- Job: hold 96 samples of up to 200 µl (350 µl to the brim) through one thermal cycling run, read from above, then be thrown away.
- Datum: grid centre, with height 0 at the well tips.
- Wells: 8 x 12 at 9 mm pitch, A1 at -x, +y.
- Block holes: 17° included taper; the tightest is 5.6 mm at the mouth and 10 mm deep.
- Heated lid: bears at height 20.2 to 21 mm with 300 N, 105 °C.
- Closures: adhesive film, or 5.55 mm plugs up to 0.15 mm off centre, 25 N on one well.
- Outline within 127.8 x 85.5 mm.
- Heat should reach the sample within 1 s.
- Users grip the short ends, write on one, cut off twelve wells with scissors and must see the orientation.
- Environment: -20 °C to a 121 °C autoclave; water, ethanol, bleach.
- Quantity: 2,000,000 a year.

Heat and seating settle the well. Its cone matches the 17° hole and is 6.0 mm across 11 mm above the tip, so it bears on its flank with 0.34 mm free beneath. The 0.25 mm wall passes heat in about 0.7 s. At the hole's mouth it has 4.25 mm² of section, so a 25 N cap push gives 5.9 MPa.

Medical polypropylene bears 121 °C and the liquids, and injection moulding forms all 96 wells in one shot. Barrel and bore have 0.6° of draft.

Each mouth is 5.45 mm, a 0.1 mm squeeze on the plug, with a lead-in to 5.95 mm that catches it 0.2 mm off centre. Rims 1.5 mm high keep film off the deck and leave it a 0.375 mm land.

The deck is 123 x 81 x 0.9 mm, thin enough to let the cones settle. A cut corner marks H12, the +x end has a writing field, and a low rib with dashed grooves marks eight fields of twelve.

The part in FreeCAD (millimetres):

```python
"""Plate."""

import FreeCAD as App
import Part
from FreeCAD import Vector
from math import cos, radians, sin, sqrt, tan

PITCH = 9
COLUMNS, ROWS = 12, 8
HEIGHT = 20.7
LENGTH, WIDTH, DECK = 123, 81, 0.9
EDGE_DRAFT = 3
CORNER_R = 1.2
CUT_CORNER = 6.5  # keys the plate at H12
NOTCH_WIDTH, NOTCH_DEPTH, NOTCH_R, NOTCH_SPAN = 4, 1, 0.25, 6 * PITCH
RIM_D, RIM_HEIGHT, RIM_DRAFT = 6.7, 1.5, 3
MOUTH_D = 5.45
LEAD_IN, LEAD_IN_DEPTH = 0.25, 0.7  # opens the mouth by 0.5 and leaves a flat land outside it
ROOT_BLEND = 0.2
SHOULDER_D, CONE_ANGLE = 6.0, 17
CONE_LENGTH = 11
BARREL_DRAFT = 0.6
CONE_WALL = 0.25  # thin, for fast heating and cooling
TIP_FLAT_D = 0.6  # the end of the mould's vent pin
FIELDS_ALONG, FIELD_STEP = 4, 3 * PITCH
LINE_WIDTH, PAD_D = 0.8, 2.5
CREASE_R = 0.002  # practically sharp where the rib meets a pad, widens with the flank
RELIEF, RELIEF_FLANK = 0.2, 30  # height of rib, pads and pips, depth of dashes
DASHES = [(13.5, 6), (22.5, 6), (33.5, 8)]  # y and length, to both sides of the rib
MARGIN_X = 57.5
PIP_D, PIP_STEP = 1, 2.2
MARK_DEPTH = 0.1
WRITING_X, WRITING_WIDTH, WRITING_LENGTH = 58.5, 4, 40
LARGE_MARK_D, LARGE_MARK_Y = 4, 31.5
SMALL_MARK_D, SMALL_MARK_Y = 2.5, 36
SIDE_MARK_X, SIDE_MARK_Y = -5 * PITCH, 35  # the first of each long side, one to a field
DECK_TOP = HEIGHT - RIM_HEIGHT
DECK_UNDER = DECK_TOP - DECK
PADS = [(i - (FIELDS_ALONG - 2) / 2) * FIELD_STEP for i in range(FIELDS_ALONG - 1)]
MARKS = [(x, side * y, d) for side in (1, -1) for x, y, d in [
    (MARGIN_X, LARGE_MARK_Y, LARGE_MARK_D),
    (-MARGIN_X, SMALL_MARK_Y, SMALL_MARK_D),
    *[(SIDE_MARK_X + i * FIELD_STEP, SIDE_MARK_Y, SMALL_MARK_D) for i in range(FIELDS_ALONG)]]]


def slope(degrees):
    return tan(radians(degrees))


def grid(x_step, y_step, columns, rows, z=0):
    """Points of a grid centred on the z axis."""
    return [Vector((i - (columns - 1) / 2) * x_step, (j - (rows - 1) / 2) * y_step, z)
            for i in range(columns) for j in range(rows)]


def corners(length, width):
    """Corners of a centred rectangle, counterclockwise."""
    x, y = length / 2, width / 2
    return [Vector(-x, -y, 0), Vector(x, -y, 0), Vector(x, y, 0), Vector(-x, y, 0)]


def rounded(centres, r):
    """Outline with corners of radius r about the centres, which run counterclockwise."""
    sides = [(a, b, Vector(b.y - a.y, a.x - b.x, 0).normalize() * r)
             for a, b in zip(centres, centres[1:] + centres[:1])]
    edges = []
    for (a, b, out), (_, _, next_out) in zip(sides, sides[1:] + sides[:1]):
        middle = b + (out + next_out).normalize() * r
        edges.append(Part.LineSegment(a + out, b + out).toShape())
        edges.append(Part.Arc(b + out, middle, b + next_out).toShape())
    return Part.Wire(edges)


def tapered(start, end, height):
    """Solid between two outlines, the second one raised by height."""
    return Part.makeLoft([start, end.translated(Vector(0, 0, height))], True, True)


def notch(length, width):
    """Cutter for a notch, opening upwards with the draft of the edge."""
    centres = corners(length - 2 * NOTCH_R, width - 2 * NOTCH_R)
    return tapered(rounded(centres, NOTCH_R), rounded(centres, NOTCH_R + DECK * slope(EDGE_DRAFT)), DECK)


def rib_outline(inset):
    """Outline of the rib with its pads, drawn in by inset."""
    end = FIELDS_ALONG * FIELD_STEP / 2 - inset
    side = LINE_WIDTH / 2 - inset
    pad_r = PAD_D / 2 - inset
    crease_r = CREASE_R + inset
    # Crease between rib and pad, seen from the centre of the pad
    crease = Vector(sqrt((pad_r + crease_r) ** 2 - (side + crease_r) ** 2), side + crease_r, 0)
    on_side = Vector(crease.x, side, 0)
    on_pad = crease * (pad_r / (pad_r + crease_r))
    middle = crease + (on_side + on_pad - crease * 2).normalize() * crease_r
    edges = []
    for turn in (1, -1):
        def at(x, y):
            return Vector(turn * x, turn * y, 0)

        start = at(end, side)
        for x in reversed(PADS):
            right = [at(x + p.x, p.y) for p in (on_side, middle, on_pad)]
            left = [at(x - p.x, p.y) for p in (on_pad, middle, on_side)]
            edges.append(Part.LineSegment(start, right[0]).toShape())
            edges.append(Part.Arc(*right).toShape())
            edges.append(Part.Arc(right[2], at(x, pad_r), left[0]).toShape())
            edges.append(Part.Arc(*left).toShape())
            start = left[2]
        edges.append(Part.LineSegment(start, at(-end, side)).toShape())
        edges.append(Part.LineSegment(at(-end, side), at(-end, -side)).toShape())
    return Part.Wire(edges)


def well():
    """One well with its rim and the ring of deck round it, tip at the origin."""
    half = radians(CONE_ANGLE / 2)
    shoulder = Vector(SHOULDER_D / 2, 0, CONE_LENGTH)
    # The round tip is tangent to the cone and to its small flat
    flat = TIP_FLAT_D / 2
    tip_r = (shoulder.x - CONE_LENGTH * tan(half) - flat) * cos(half) / (1 - sin(half))
    bowl_r = tip_r - CONE_WALL
    tip = Vector(flat + tip_r * cos(half), 0, tip_r * (1 - sin(half)))
    bowl = Vector(flat + bowl_r * cos(half), 0, tip_r - bowl_r * sin(half))
    centre = Vector(flat, 0, tip_r)
    middle = (radians(90) + half) / 2
    to_middle = Vector(cos(middle), 0, -sin(middle))
    root = Vector(shoulder.x + (DECK_UNDER - shoulder.z) * slope(BARREL_DRAFT), 0, DECK_UNDER)
    rim_foot = Vector(RIM_D / 2 + RIM_HEIGHT * slope(RIM_DRAFT), 0, DECK_TOP)
    rim_top = Vector(RIM_D / 2, 0, HEIGHT)
    ring_r = rim_foot.x + 2 * ROOT_BLEND
    mouth = Vector(MOUTH_D / 2, 0, HEIGHT - LEAD_IN_DEPTH)
    # The bore runs down from the mouth until it meets the inside of the cone
    drop = (bowl.x + (mouth.z - bowl.z) * tan(half) - mouth.x) / (tan(half) - slope(BARREL_DRAFT))
    throat = mouth - Vector(drop * slope(BARREL_DRAFT), 0, drop)
    blend = Vector(ROOT_BLEND, 0, 0)
    section = Part.Wire([
        Part.Arc(Vector(flat, 0, 0), centre + to_middle * tip_r, tip).toShape(),
        Part.makePolygon([
            tip, shoulder,
            root + (shoulder - root).normalize() * ROOT_BLEND, root + blend,
            Vector(ring_r, 0, DECK_UNDER), Vector(ring_r, 0, DECK_TOP),
            rim_foot + blend, rim_foot + (rim_top - rim_foot).normalize() * ROOT_BLEND,
            rim_top, Vector(mouth.x + LEAD_IN, 0, HEIGHT), mouth, throat, bowl]),
        Part.Arc(bowl, centre + to_middle * bowl_r, Vector(flat, 0, CONE_WALL)).toShape(),
        Part.makePolygon([Vector(flat, 0, CONE_WALL), Vector(0, 0, CONE_WALL),
                          Vector(0, 0, 0), Vector(flat, 0, 0)])])
    return Part.Face(section).revolve(Vector(0, 0, 0), Vector(0, 0, 1), 360)


one_well = well()
top = Vector(0, 0, DECK_TOP)
under = Vector(0, 0, DECK_UNDER)

# Deck
x, y = LENGTH / 2 - CORNER_R, WIDTH / 2 - CORNER_R
cut_corner = CUT_CORNER - (2 - sqrt(2)) * CORNER_R  # between the centres of its roundings
centres = [Vector(-x, -y, 0), Vector(x - cut_corner, -y, 0), Vector(x, cut_corner - y, 0),
           Vector(x, y, 0), Vector(-x, y, 0)]
deck = tapered(rounded(centres, CORNER_R), rounded(centres, CORNER_R - DECK * slope(EDGE_DRAFT)), DECK)
long_side_notch = notch(NOTCH_WIDTH, 2 * NOTCH_DEPTH)
short_side_notch = notch(2 * NOTCH_DEPTH, NOTCH_WIDTH)
notches = [long_side_notch.translated(p) for p in grid(NOTCH_SPAN, WIDTH, 2, 2)]
notches += [short_side_notch.translated(p) for p in grid(LENGTH, NOTCH_SPAN, 2, 2)]
plate = deck.cut(notches).translated(under)

# Rib, pads and pips
flank = RELIEF * slope(RELIEF_FLANK)
reliefs = [tapered(rib_outline(0), rib_outline(flank), RELIEF).translated(top)]
for p in grid(2 * MARGIN_X, NOTCH_SPAN, 2, 2, DECK_TOP):
    for step in grid(0, PIP_STEP, 1, 2):
        reliefs.append(Part.makeCone(PIP_D / 2, PIP_D / 2 - flank, RELIEF, p + step))
plate = plate.fuse(reliefs).removeSplitter()

# Cutting lines
cutters = []
for y, length in DASHES:
    outer = corners(LINE_WIDTH, length)
    inner = corners(LINE_WIDTH - 2 * flank, length - 2 * flank)
    dash = tapered(Part.makePolygon(outer + outer[:1]), Part.makePolygon(inner + inner[:1]), -RELIEF)
    cutters += [dash.translated(p) for p in grid(FIELD_STEP, 2 * y, FIELDS_ALONG + 1, 2, DECK_TOP)]

# Writing field and ejector marks
cutters.append(Part.makeBox(WRITING_WIDTH, WRITING_LENGTH, MARK_DEPTH,
                            Vector(WRITING_X - WRITING_WIDTH / 2, -WRITING_LENGTH / 2, DECK_TOP - MARK_DEPTH)))
for x, y, d in MARKS:
    cutters.append(Part.makeCylinder(d / 2, MARK_DEPTH, Vector(x, y, DECK_TOP - MARK_DEPTH)))

# Wells
wells = grid(PITCH, PITCH, COLUMNS, ROWS)
cutters += [Part.makeCylinder(RIM_D / 2, DECK, p + under) for p in wells]
plate = plate.cut(cutters)
plate = plate.fuse([one_well.translated(p) for p in wells]).removeSplitter()

result = plate
Part.show(result)
```
